The back of a benchtop robot's base, 632 mm wide and from 30 to 148 mm above the bench, needs a removable panel. Side rails offer M4 threads 311 mm to either side of the middle, at heights of 42 and 128 mm. The panel carries a mains inlet (cut-out 28 x 32 mm, M3 screws 36 mm apart), a 60 mm fan with M4 threads on a 50 mm square, a 14 mm air union and a protective earth connection. Inside, the mains socket stands 160 mm left of the middle and the air regulator 197 mm right of it. Pulling the mains plug may take 50 N. Yearly need: 300.

The panel is a flat sheet, laser-cut and powder coated, with a pressed-in earth stud on a patch kept bare. The inlet goes 215 mm to the left and the air union 255 mm to the right, each near its partner inside, with the fan between them. The fan's grille is seven slots 4 mm wide, cut in the sheet itself, so no guard is bought.

Stiffness is the weak point, because only the ends are screwed. In 1.5 mm steel, a 50 N pull at the inlet bows the panel about 10 mm there, and more in the middle. The stress beside the cut-out is around 125 MPa, close to the lowest yield of DC01. Aluminium of that thickness would bow three times as far, so I take steel. I can't accept that bow: while the plug is still live, it opens a gap of up to 16 mm along the panel's top and bottom edges, wide enough for a finger. So the sheet is 2.5 mm thick; that cuts the bow to about 2 mm at the inlet and 4 mm in the middle, too narrow for a finger, and the stress to 45 MPa, and the panel still comes off with four screws.

CAD program (build123d, mm):

```python
"""Rear panel. Carries mains inlet, fan and air inlet, and an earth stud on a patch that is left bare.
It lies on its outer face: x runs from the middle to the right, as seen from the robot's front, and y up from the bench."""

import math
from build123d import *

BASE_HALF, BASE_LOW, DECK_TOP = 316, 30, 148
PANEL_T = 2.5  # thinner, it gapes when the mains plug is pulled
PANEL_SCREWS = [(x, z) for x in (-311, 311) for z in (42, 128)]
INLET, FAN, AIR_INLET = (-215, 80), (0, 88), (255, 115)
INLET_CUT, INLET_SCREWS, FAN_SCREWS, AIR_INLET_D = (28, 32), 36, 50, 14
FAN_SLOTS = [(z, 2 * math.sqrt(28**2 - z**2)) for z in range(-21, 22, 7)]  # height and length
STUD_D = 4
PANEL_EARTH = (-262, 100)
CLEAR = {3: 3.4, 4: 4.5, 5: 5.5, 6: 6.6, 8: 9}
UP = (0, 0, 1)
SIDES = (-1, 1)
HANG = (Align.CENTER, Align.CENTER, Align.MAX)


def seats(points, way):
    """A place on each point, with its z axis out of the face."""
    return [Plane(p, z_dir=way).location for p in points]


def level(points, z):
    return [(x, y, z) for x, y in points]


def square(side, x=0, y=0):
    return [(x + a * side / 2, y + b * side / 2) for a in SIDES for b in SIDES]


def holes(points, way, d, depth):
    with Locations(*seats(points, way)):
        Cylinder(d / 2, depth, align=HANG, mode=Mode.SUBTRACT)


with BuildPart() as panel:
    with BuildSketch():
        with Locations((0, (BASE_LOW + DECK_TOP) / 2)):
            RectangleRounded(2 * BASE_HALF, DECK_TOP - BASE_LOW, 2)
        with Locations(INLET):
            RectangleRounded(*INLET_CUT, 2, mode=Mode.SUBTRACT)
        for z, length in FAN_SLOTS:
            with Locations((FAN[0], FAN[1] + z)):
                SlotOverall(length, 4, mode=Mode.SUBTRACT)
    extrude(amount=PANEL_T)
    holes(level(PANEL_SCREWS + square(FAN_SCREWS, *FAN), PANEL_T), UP, CLEAR[4], PANEL_T)
    holes([(INLET[0] + a * INLET_SCREWS / 2, INLET[1], PANEL_T) for a in SIDES], UP, CLEAR[3], PANEL_T)
    holes([(*PANEL_EARTH, PANEL_T)], UP, STUD_D, PANEL_T)
    holes([(*AIR_INLET, PANEL_T)], UP, AIR_INLET_D + 0.4, PANEL_T)

result = panel.part
```
